A window cleaning robot holds on by two turning suction cups, and this is the body of one. It carries a removable pad ring and lets air through to the fan. Heights are from the glass, radii from the shaft's axis.

- Shaft: 6 mm square with corners turned to 7.95 mm, from z = 10.5 to 21, with an M3 thread in its end.
- Torque: 0.9 N m in use, 1.9 N m in a stall. Suction: 2,800 Pa.
- Foam seal on the base above: radius 24 to 29 mm, 5 mm thick when free, its root at z = 22.5. It wants about 30 % squeeze on a smooth face.
- Pad ring: bore radius 55.2 mm, sealing ledge at z = 7. Six beads reach in to radius 54.4 mm and hook over an edge at z = 14. 72 driving dogs stand on the ledge at radius 50 to 51.6 mm, 4.5 mm high, 3.4 mm wide at the root and 0.7 mm at the tip.
- Air: 1.5 l/s, drawn up inside the seal.
- Wet, with household cleaner.
- Quantity: 100,000 a year.

The seal and the pad ring fix two levels. A flat roof at z = 19 squeezes the foam from 5 to 3.5 mm, which is 30 %. A shoulder at z = 14 takes the ring's beads, and the 110 mm skirt goes down to seal all round on the ledge at z = 7.

It is an injection-moulded ABS dish with walls near 2 mm. Twelve vanes under the roof stiffen it against suction. Their ends reach down to z = 8, drop between the ring's dogs and drive the pad, so no separate keys are needed.

Twelve ports between radius 11 and 20 mm open about 600 mm², so 1.5 l/s passes at 2.5 m/s. The webs between them lie over the vanes.

The hub's square socket is 10.2 mm deep. In a stall the 5.2 mm wide flats press with 3 x 1,900 / (5.2² x 9.4) = 22 MPa, about half of ABS's yield. A 2 mm floor with a 3.3 mm hole takes the M3 screw.

The part in build123d (millimetres):

```python
"""Disc. The suction cup: a dish with vanes, whose skirt seals all round on the pad ring's ledge"""

import math
from build123d import *

WALL = 2
DRAFT = 0.6
PILE, CLOTH_T, LINER_T = 0.5, 0.5, 4
Z_SHAFT_END = 10.5
SHAFT_FLATS = 6
FLATS_L = 10.5
DISC_R, Z_SHOULDER, Z_ROOF, VANES, HUB_D = 55, 14, 19, 12, 13
Z_DISC_HUB = Z_SHAFT_END + FLATS_L - 0.3
Z_RING = PILE + CLOTH_T + LINER_T
Z_LEDGE = Z_RING + WALL
PORT_R = (11, 20)


def outline(points):
    """A closed outline through (x, y) corners; a third number rounds that corner."""
    with BuildSketch() as sketch:
        with BuildLine():
            Polyline(*[p[:2] for p in points], close=True)
        make_face()
        for x, y, radius in (p for p in points if len(p) == 3):
            fillet(sketch.vertices().sort_by_distance((x, y, 0))[0], radius)
    face = sketch.face()
    return face if face.normal_at().Z > 0 else -face


def rectangle(x0, x1, y0, y1, radius=0):
    return outline([(x, y, radius) if radius else (x, y) for x, y in ((x0, y0), (x1, y0), (x1, y1), (x0, y1))])


def turned(points):
    """The solid that a section of (radius, height) corners sweeps about Z."""
    return Solid.revolve(Plane.XZ * outline(points), 360, Axis.Z)


def drafted(face, root, tip, draft=DRAFT):
    """A wall, rib or pocket with that outline at the height root, which narrows toward tip."""
    way = (0, 0, abs(tip - root))
    solid = Solid.extrude_taper(face, way, draft) if draft else Solid.extrude(face, way)
    return Pos(0, 0, root) * (solid if tip > root else solid.mirror(Plane.XY))


def pin(d, root, tip, at=(0, 0), draft=DRAFT):
    """A boss or hole of diameter d at the height root, which narrows toward tip."""
    plane = Plane((*at, root), x_dir=(1, 0, 0), z_dir=(0, 0, 1 if tip > root else -1))
    high = abs(tip - root)
    return Solid.make_cone(d / 2, d / 2 - high * math.tan(math.radians(draft)), high, plane) if draft else Solid.make_cylinder(d / 2, high, plane)


def round_about(count, solid, start=0):
    return [Rot(0, 0, start + k * 360 / count) * solid for k in range(count)]


def air_ports(count, web, low, high):
    """Sector-shaped openings round a disc's hub."""
    with BuildSketch() as ports:
        Circle(PORT_R[1])
        Circle(PORT_R[0], mode=Mode.SUBTRACT)
        with PolarLocations(PORT_R[1], count):
            Rectangle(2 * PORT_R[1], web, mode=Mode.SUBTRACT)
        fillet(ports.vertices(), 1)
    return [drafted(face, low, high, 0) for face in ports.faces()]


def hub_socket(grow):
    """The square hole that takes the output shaft."""
    with BuildSketch() as plan:
        RectangleRounded(SHAFT_FLATS + 2 * grow, SHAFT_FLATS + 2 * grow, 0.4 + grow)
    return plan.face()


r, under, foot = DISC_R, Z_ROOF - WALL, Z_SHAFT_END - WALL
with BuildPart() as disc:
    add(turned([(0, Z_ROOF), (r - 12, Z_ROOF, 8), (r - 1.5, Z_SHOULDER), (r - 0.1, Z_SHOULDER), (r, Z_LEDGE), (r - 1.8, Z_LEDGE),
                (r - 1.9, Z_SHOULDER - WALL), (r - 12.4, under, 6), (0, under)]))
    vane = drafted(rectangle(HUB_D / 2 - 1, r - 0.7, -0.65, 0.65), Z_ROOF, Z_LEDGE)
    dish = turned([(5, Z_ROOF - 1), (r - 12.2, Z_ROOF - 1), (r - 1, Z_SHOULDER - 1.2), (r - 1, Z_LEDGE + 1), (12, Z_LEDGE + 1), (5, foot + 1)])
    add(round_about(VANES, vane & dish, 15))
    add([pin(HUB_D, under, foot), pin(HUB_D, Z_ROOF, Z_DISC_HUB)])
    add([Rot(0, 0, 15) * port for port in air_ports(VANES, 2.4, under, Z_ROOF + 1)], mode=Mode.SUBTRACT)
    add([drafted(hub_socket(0.05), Z_SHAFT_END, Z_DISC_HUB, 0), drafted(hub_socket(0.45), Z_DISC_HUB, Z_DISC_HUB - 0.4, 44),
         pin(3.3, foot, Z_SHAFT_END, draft=0)], mode=Mode.SUBTRACT)

result = disc.part
```
